A robot mower's drive wheel is moulded in polypropylene, and its hub cannot bear the pressure of a slim steel shaft. Design the piece between them. The shaft is 10 mm in diameter with two flats 8 mm apart, which start at a shoulder. The inner face of the wheel's web lies 14 mm from that shoulder, and the piece fills the space between. The hub will be shaped to fit it, if it stays within a 28 mm circle round the axle. Peak torque is 4.5 N·m in both directions, reversing many times an hour, and the plastic should see no more than 10 MPa. Wet grass and fertiliser reach the joint. Yearly need: 40,000.

On the shaft, only half of each 6 mm wide flat carries load in one direction. Over 14 mm of length that makes about 54 MPa at 4.5 N·m. Steel bears it, polypropylene does not.

Outside I need long flats far from the axis. A hexagon 22 mm across flats fits the 28 mm circle and has six sides with about 11 mm of flat each. The same torque then presses the hub with roughly 5 MPa, half of what is allowed. The corners have a 1.5 mm radius.

The section is the same over the whole 14 mm, so it can be pressed from powder between two punches round a core rod that forms the flats. At 40,000 a year that avoids milling a hexagon and broaching a bore. Sintered stainless steel stands the wet. The bore has 0.05 mm of play all round, so it slides on by hand and rattles little when the drive reverses.

CAD program (CadQuery, mm):

```python
"""Wheel driver."""

import math
import cadquery as cq

DRIVER_AF = 22
DRIVER_LENGTH = 14
SHAFT_D, SHAFT_FLATS = 10, 8


def shaft_flats(z0, z1, play=0.0):
    flats = cq.Workplane("XY", origin=(0, 0, z0)).rect(18, SHAFT_FLATS + 2 * play).extrude(z1 - z0)
    return cq.Workplane("XY", origin=(0, 0, z0)).circle(SHAFT_D / 2 + play).extrude(z1 - z0).intersect(flats)


# A sintered hexagon between the shaft's flats and the wheel
driver = (
    cq.Workplane("XY")
    .polygon(6, DRIVER_AF / math.cos(math.pi / 6))
    .extrude(DRIVER_LENGTH)
    .edges("|Z")
    .fillet(1.5)
    .cut(shaft_flats(-1, DRIVER_LENGTH + 1, 0.05))
)

result = driver
```
